Six rails tie a welded cabinet together along its width, three at the sill and three at the lintel. The ends of each meet flat steel faces 1,100 mm apart, on members 50 mm square.

Requirements, measured from mid-length:
- M6 threads in the face towards the cabinet's inside: door pivots at ±530 mm, and floor, ceiling or control plate at ±150 and ±400 mm. Some rails need all six, others only a few or none.
- The worst-placed rail carries 400 N from the table at its middle.
- The inside of the rail can't be reached after welding.
- 120 rails a year, with simple jigs as the only tooling.

Square tube, 50 x 50 x 4, matches the members it joins and is sawn to 1,100 mm. With 400 N in the middle and the ends taken as free, it sags 400 x 1,100³ / (48 x 210,000 x 237,500) = 0.22 mm; welded ends reduce that. The stress is 110,000 / 9,500 = 12 MPa.

The needs differ from rail to rail, but I drill the same six 9 mm holes in all of them, at ±150, ±400 and ±530 mm. One jig and one stock piece then serve the whole frame, and a rail can't be welded in the wrong place. M6 rivet nuts go only where a screw will come. They are set from outside, which suits a closed tube. The holes go through one wall, so the opposite face stays whole.

CAD program (build123d, mm):

```python
"""Long rail."""

from build123d import *

WIDTH = 1200
TUBE, TUBE_WALL, TUBE_R = 50, 4, 8  # EN 10219 square tube
LONG_L = WIDTH - 2 * TUBE
RAIL_HOLES = (-400, -150, 150, 400)
PIVOT_Y = 530
PIVOTS = (-PIVOT_Y, PIVOT_Y)
RIVET_NUT = {5: (7, 12), 6: (9, 14)}
X = Vector(1, 0, 0)
CUT = Mode.SUBTRACT
UPWARD = (Align.CENTER, Align.CENTER, Align.MIN)


def aim(at, way, across=None):
    """A place at a point, with its z along way and its x along across."""
    return Location(Plane(origin=at, z_dir=way, x_dir=across))


def about(size, middle=0):
    return middle - size / 2, middle + size / 2


def rods(points, way, d, length, mode=Mode.ADD):
    with Locations(*[aim(point, way) for point in points]):
        Cylinder(d / 2, length, align=UPWARD, mode=mode)


def prism(outline, plane, span, mode=Mode.ADD):
    """Extrudes a polygon or a sketch, drawn on the plane, over a span along the plane's normal."""
    face = outline.face() if isinstance(outline, Sketch) else Face(Wire.make_polygon(outline))
    add(Solid.extrude(plane.offset(span[0]) * face, plane.z_dir * (span[1] - span[0])), mode=mode)


def rounded(w, h, r, at=(0, 0)):
    with BuildSketch(mode=Mode.PRIVATE) as outline:
        with Locations(at):
            RectangleRounded(w, h, r)
    return outline.sketch


def holes(points, way, d, depth):
    rods(points, way, d, depth, CUT)


def box_tube(size, length, wall=TUBE_WALL):
    prism(rounded(size, size, TUBE_R), Plane.XY, about(length))
    prism(rounded(size - 2 * wall, size - 2 * wall, TUBE_R - wall), Plane.XY, about(length), CUT)


with BuildPart() as rail:
    box_tube(TUBE, LONG_L)
    holes([(TUBE / 2, 0, z) for z in (*PIVOTS, *RAIL_HOLES)], -X, RIVET_NUT[6][0], TUBE_WALL)  # for pivots, floor and control plate

result = rail.part
```
